Two equal half bands go round the neck of a robot's head housing and carry the foot of an upright stay, which supports the front of a drip pan. The neck is 292 mm in diameter and straight for 36 mm of height; it is thin anodised aluminium and must not be drilled. The stay's foot is a round boss, 11 mm in diameter, whose axis stands 152.5 mm from the housing's centre and which is welded to the front band. Pan and standing water put about 10 N down the stay. Slurry and cleaners splash the bands, and they are in plain view. That makes 400 halves a year.

Since the neck can't be drilled, the bands must hold by friction. Each half is a strip of 304, 1 mm thick, which just fills the space between neck and boss. It is laser cut, its lugs are bent, and the middle is rolled to a 146 mm radius. The bands are polished, as they show.

The strip is 11 mm high, enough for an M4 head or nut on each lug. The lugs of the two halves stand 2 mm apart, so the screws can draw them together.

The lugs set the limit. The screw sits 9.5 mm outside the middle of the strip's thickness, so 40 N of pull already bends the 1 mm strip beside the lug to about 207 MPa, near yield. Round the full neck, 40 N still gives 0.15 × 2π × 40 = 38 N of grip, but only against a load on the neck's axis. The stay presses down at the front, 152.5 mm out, so the back of the bands must hold down while the rest holds up. They balance with 262° holding up and 98° holding down, which leaves 38 × (262 − 98) / 360 = 17 N, 1.7 times the load.

An M4 screw pulls 40 N at about 0.2 × 4 × 40 = 32 N mm, or 0.03 N m. Fingertips on the 7 mm head can give two or three times as much, and an ordinary nip with a key far more; either bends the lugs for good. The screws are to be set to 0.03 N m with a torque screwdriver, then secured with a wicking threadlocker, as so light a pull won't keep them from working loose.

The model, in build123d:

```python
"""Clamp band. Half a ring of strip, with a lug bent out at each end."""

from build123d import *

CLEARANCE = {2: 2.4, 2.5: 2.9, 3: 3.4, 4: 4.5, 5: 5.5, 6: 6.6}
HOUSING_NECK_D = 292
BAND_H = 11
BAND_T = 1
BAND_GAP = 2
BAND_BEND = 1.5
BAND_TIP = 162
BAND_CORNER = 3
BAND_SCREW_X = 156
BACK = (0, 1, 0)
HANG = (Align.CENTER, Align.CENTER, Align.MAX)
CUT = Mode.SUBTRACT


def seat(point, way):
    """A place on a face, with its z pointing out of the metal."""
    return Location(Plane(origin=point, z_dir=way))


def on_wall(points, y, way):
    return [seat((x, y, z), way) for x, z in points]


def drill(seats, d, depth, point=False):
    with Locations(*seats):
        Cylinder(d / 2, depth, align=HANG, mode=CUT)
        if point:
            with Locations((0, 0, -depth)):
                Cone(0, d / 2, 0.3 * d, align=HANG, mode=CUT)


inner, lug = HOUSING_NECK_D / 2, BAND_GAP / 2
with BuildPart() as band:
    with BuildSketch() as strip:
        Circle(inner + BAND_T)
        with Locations((0, -lug)):
            Rectangle(2 * BAND_TIP, BAND_TIP, align=(Align.CENTER, Align.MAX), mode=Mode.INTERSECT)
            Rectangle(2 * BAND_TIP, BAND_T, align=(Align.CENTER, Align.MAX))
        Circle(inner, mode=CUT)
        for y, radius in ((-lug - BAND_T, BAND_BEND), (-lug, BAND_BEND + BAND_T)):
            fillet([v for v in strip.vertices() if abs(v.Y - y) < 0.01 and abs(v.X) < BAND_SCREW_X], radius)
    extrude(amount=BAND_H)
    fillet([e for e in band.edges().filter_by(Axis.Y) if abs(e.center().X) > BAND_SCREW_X], BAND_CORNER)
    drill(on_wall([(side * BAND_SCREW_X, BAND_H / 2) for side in (-1, 1)], -lug, BACK), CLEARANCE[4], BAND_T)

result = band.part
```
